- Covers an opening in the flat side of a machine's leg, where a gear motor stands out and a chain is oiled.
- Datum: the motor's output axis, x along the motor, z up, on the leg's outer face.
- Opening: within x -118 to 220 and z -52 to 73.
- The gearbox stands 10 mm proud of the face.
- Two M5 standoffs, 14 mm high, at (-131,-3) and (211,-3).
- Load: knocks from clods, and a boot.
- Water and dirt get behind it and must fall out.
- Opened often, in the field.
- 300 pieces a year.

A flat lid would hit the gearbox, so this one is a shallow tray. Inside it is 366 x 138 mm and 14 mm deep, the same as the standoffs, so its rim meets the leg as the screws pull up. That leaves 4 mm over the gearbox.

It is laser cut from 1.5 mm S235 and bent along four edges. The turned edges make the thin sheet stiff enough against knocks. The walls stop about 2 mm short of each other at the corners. This frees the bends from any welding, and the lower gaps let water out. They don't let dirt out: behind a plain rim, shut against the leg, crumbs over 3 mm would stay on the lower wall. So the rim of the lower wall has six notches, each 50 mm long and 8 mm deep, spread evenly along it, and crumbs up to 8 mm fall through. A bigger lump, or soil that sticks to the rest of the wall, comes out when the hatch is opened. About 9 mm of rim between the notches still stands on the leg, and the 6 mm of wall left beside them keeps that edge stiff and the cuts clear of the bend.

Two 5.5 mm holes, 342 mm apart and 10 mm below the tray's middle, match the standoffs. Two screws are all that must come out to oil the chain.

CAD program (build123d, mm):

```python
"""Chain hatch. The origin is the tray's middle on the leg's outer face, at x 40, z 7 from the motor's axis; here y is up, and z points out of the leg."""

from math import acos, sin, tan
from build123d import *

CLEAR = {3: 3.4, 4: 4.5, 5: 5.5, 6: 6.6, 8: 9, 10: 11}
SIDES = (1, -1)  # right, left
HATCH = (366, 138, 14)
HATCH_T = 1.5
HATCH_HOLES = [(s * 171, -10) for s in SIDES]
NOTCHES, NOTCH_PITCH, NOTCH = 6, 59, (50, 8)  # in the lower wall's rim, for dirt to fall out: length, depth


def outline(points):
    """A face through (x, y) points; a third number rounds that corner."""
    path = []
    for before, here, after in zip(points[-1:] + points[:-1], points, points[1:] + points[:1]):
        p = Vector(*here[:2])
        if len(here) < 3 or not here[2]:
            path.append([p])
            continue
        u, v = ((Vector(*q[:2]) - p).normalized() for q in (before, after))
        half = acos(u.dot(v)) / 2
        path.append([p + u * (here[2] / tan(half)), p + (u + v).normalized() * (here[2] / sin(half) - here[2]), p + v * (here[2] / tan(half))])
    edges = []
    for corner, following in zip(path, path[1:] + path[:1]):
        if len(corner) == 3:
            edges.append(Edge.make_three_point_arc(*corner))
        if (following[0] - corner[-1]).length > 1e-6:
            edges.append(Edge.make_line(corner[-1], following[0]))
    return Face(Wire(edges))


def folded(points, t, r=None):
    """The section of a strip whose one skin runs through the points; its metal lies to the left, its bends have the radius r inside, or t."""
    r = r or t
    ways = [(Vector(*b) - Vector(*a)).normalized() for a, b in zip(points, points[1:])]
    skin, other = [], []
    for k, p in enumerate(points):
        u, v = ways[max(k - 1, 0)], ways[min(k, len(ways) - 1)]
        left = Vector(-u.Y - v.Y, u.X + v.X) / (1 + u.dot(v))
        turn = u.cross(v).Z
        radii = (0, 0) if abs(turn) < 1e-9 else (r + t, r) if turn > 0 else (r, r + t)
        skin.append((*p, radii[0]))
        other.append((p[0] + t * left.X, p[1] + t * left.Y, radii[1]))
    return outline(skin + other[::-1])


long, wide, deep = HATCH
with BuildPart() as hatch:
    for plane, span, reach in ((Plane.XZ, long / 2, wide / 2), (Plane.YZ, wide / 2, long / 2)):
        with BuildSketch(plane):
            add(folded([(-span, 0), (-span, deep), (span, deep), (span, 0)], HATCH_T))
        extrude(amount=reach - HATCH_T - 0.5, both=True)
    with Locations(*HATCH_HOLES):
        Hole(CLEAR[5] / 2)
    with Locations((0, -(wide + HATCH_T) / 2)):
        with GridLocations(NOTCH_PITCH, 0, NOTCHES, 1):
            Box(NOTCH[0], 2 * HATCH_T, 2 * NOTCH[1], mode=Mode.SUBTRACT)  # centred on the rim, so half its height cuts

result = hatch.part
```
